Each jaw of a gripper swings on a shaft that must turn with it, because a switching cam outside the body is clamped to the shaft's front end. Positions are measured forward from the back of the body.

- 0 to 10 mm: bronze bush, 5.01 mm bore once fitted, its front mouth chamfered by 0.15 mm.
- 10.05 to 23.95 mm: the steel jaw, bore 5.95 mm.
- 24.1 to 33.2 mm: bronze bush, 6.01 mm bore once fitted.
- 34.5 to 42.0 mm: the cam, 6 mm bore, slit for clamping.
- The jaw presses sideways with 2.0 kN, shared by both bushes, and swings 92°.
- It goes in from the front with everything else in place, and its depth must set itself.
- At the back it may stand out by 0.1 mm at most.
- 3 million cycles, greased. 2,000 shafts a year.

Running in bronze calls for a hard, ground surface, and side load calls for a tough core: 16MnCr5, turned from both ends, case-hardened to 60 HRC and ground.

The front part is 5.97 mm throughout. That gives 0.04 mm of play in the front bush and 0.02 mm of press in the jaw, and the cam clamps on it. The press has only to turn the cam and overcome the friction in the bushes, so it needs no key.

The rear journal is 4.97 mm. The step between the two is the depth stop: the shaft is pressed in until its shoulder meets the rear bush, and its end then lies level with the back to within 0.05 mm. Half the load, 1.0 kN, shears the journal's 19.4 mm² with 52 MPa. Bending is harder on it: taken at mid-bush, 5 mm from the shoulder, the same force makes 5 N m, which is 415 MPa in a section modulus of 12.05 mm³. The core yields at about 600 MPa, so the journal doesn't bend for good, but over 3 million cycles a sharp corner could start a crack. The model draws the corner at the shoulder sharp; it must get a radius of 0.1 mm before the shaft is made, and the chamfer in the bush's mouth clears that.

A taper 0.6 mm long beside the shoulder leads the shaft into the jaw. At 41.8 mm long, it ends 0.2 mm inside the cam's face.

The model, in build123d:

```python
"""Pivot shaft."""

from build123d import *

DEPTH = 34
EDGE = 0.3
PIVOT_D = 6
JOURNAL_SIZE = 5
BEARING_LEAD, BEARING_TAPER = 0.6, 0.15
SHAFT_D, SHAFT_L = PIVOT_D - 0.03, 41.8
JOURNAL_D = JOURNAL_SIZE - 0.03
JAW_W = 13.9
JOURNAL_L = (DEPTH - JAW_W) / 2

with BuildPart() as shaft:
    with BuildSketch(Plane.XZ) as section:
        Polygon((0, 0), (JOURNAL_D / 2, 0), (JOURNAL_D / 2, JOURNAL_L), (SHAFT_D / 2 - BEARING_TAPER, JOURNAL_L), (SHAFT_D / 2, JOURNAL_L + BEARING_LEAD), (SHAFT_D / 2, SHAFT_L), (0, SHAFT_L), align=None)
        chamfer([section.vertices().sort_by_distance(corner)[0] for corner in ((JOURNAL_D / 2, 0), (SHAFT_D / 2, SHAFT_L))], EDGE)
    revolve(axis=Axis.Z)

result = shaft.part
```
